A rubber-tyred roller pulls each card out of a shuffler's stack. This is its core: two per machine, 400,000 a year.

Depths run along its fixed 2 mm steel pin, from the motor's face. The core turns between faces at 2.8 and 20.2. The tyre must sit from 9.5 to 18.5. It is 9 mm wide, has a bore of 9.8 mm as moulded, and wants about 8% of stretch to grip. It must not walk off sideways.

Drive comes from a PA6 gear with 60 teeth, module 0.6, 20 degrees, profile shift −0.3, between depths 4 and 7.5, at a centre distance of 24 mm. That gear turns at 1,000 rpm and the roller at three times that. Allow 0.15 mm backlash. A stalled motor puts 15 mN m on the roller. The tyre's height sets how the cards feed, so it has to run true. No lubrication.

Three times the speed of 60 teeth means 20, shifted by +0.3 to suit the driver. I mould the teeth and the tyre's drum together in acetal, which runs dry on both the steel pin and PA6.

The drum is 10.6 mm across, so the 9.8 mm tyre stretches 8%. On one side the gear's end face holds it. On the other a flange of about 12 mm does, low enough for the rubber to be pulled over. Two mould slides form the drum between them.

The teeth are 6 mm wide, from depth 3.5 to the tyre's edge, so they cover the driver fully. At stall they carry only 15 / 6 = 2.5 N.

Deep rings cored from both ends leave walls of about 1.3 mm and a thin web, so the drum shrinks evenly and stays round. The bore is cored from both ends too and is narrowest, 2.15 mm, where the cores meet. End collars leave 0.2 mm of play on each side.

CAD program (FreeCAD, mm):

```python
"""Roller hub. Pinion, and the drum that holds the tyre behind a flange; z = 0 lies between them."""

from math import acos, cos, degrees, pi, radians, sin, tan
import FreeCAD as App
import Part
from FreeCAD import Vector

DRAFT = 0.5
MODULE, BACKLASH, SHIFT = 0.6, 0.15, 0.3
ROLLER_TEETH = 20
ROLLER_GEAR_W = 6
TYRE_W = 9
DRUM_D = 10.6
FLANGE_D = 12
FLANGE_W = 1
BORE = 2.2
HUB_D = 4.6
COLLAR = 0.5
SIDES = (1, -1)


def lean(height, angle):
    return height * tan(radians(angle))


def polar(radius, angle):
    return Vector(radius * cos(radians(angle)), radius * sin(radians(angle)), 0)


def peg(d, z0, z1, draft=1):
    """A round boss or core that has this diameter at its tip, z1, and widens toward z0."""
    height = abs(z1 - z0)
    base, axis = Vector(0, 0, z0), Vector(0, 0, z1 - z0)
    if not draft:
        return Part.makeCylinder(d / 2, height, base, axis)
    return Part.makeCone(d / 2 + lean(height, draft), d / 2, height, base, axis)


def teeth(count, shift=0):
    """Outline of a spur gear, 20 degrees, with a tooth on +y."""
    pitch, pressure = MODULE * count / 2, radians(20)
    base, root, tip = pitch * cos(pressure), pitch + MODULE * (shift - 1.25), pitch + MODULE * (shift + 1)
    half = (pi / 2 + 2 * shift * tan(pressure) - BACKLASH / MODULE / 2) / count + tan(pressure) - pressure
    start = max(base, root)
    flank = [(r, degrees(half - tan(acos(base / r)) + acos(base / r))) for r in (start, (2 * start + tip) / 3, tip)]
    foot, step = flank[0][1], 360 / count
    outline = []
    for i in range(count):
        middle = 90 + i * step
        left, right = [[polar(r, middle + side * a) for r, a in flank] for side in SIDES]
        root_right, root_left = polar(root, middle - foot), polar(root, middle + foot)
        outline += [
            Part.LineSegment(root_right, right[0]),
            Part.Arc(right[0], right[1], right[2]),
            Part.LineSegment(right[2], left[2]),
            Part.Arc(left[2], left[1], left[0]),
            Part.LineSegment(left[0], root_left),
            Part.Arc(root_left, polar(root, middle + step / 2), polar(root, middle + step - foot)),
        ]
    return Part.Face(Part.Wire([curve.toShape() for curve in outline]))


def groove(outer, z0, z1):
    """The ring that is cored out between a gear's hub and its rim."""
    return peg(outer, z0, z1).cut(peg(HUB_D, z1, z0))


end = TYRE_W + FLANGE_W
roller = (
    teeth(ROLLER_TEETH, SHIFT)
    .translated(Vector(0, 0, -ROLLER_GEAR_W))
    .extrude(Vector(0, 0, ROLLER_GEAR_W))
    .fuse(peg(DRUM_D, 0, TYRE_W, 0))
    .fuse(peg(FLANGE_D, TYRE_W, end))
    .cut(groove(DRUM_D - 2.8, end, 0.5))
    .cut(groove(DRUM_D - 2.8, -ROLLER_GEAR_W, -1))
    .fuse(peg(HUB_D, -ROLLER_GEAR_W, -ROLLER_GEAR_W - COLLAR, 0))
    .fuse(peg(HUB_D, end, end + COLLAR, 0))
    .cut(peg(BORE - 0.05, -ROLLER_GEAR_W - 1, 0, DRAFT))
    .cut(peg(BORE - 0.05, end + 1, 0, DRAFT))
)

result = roller.removeSplitter()
Part.show(result)
```
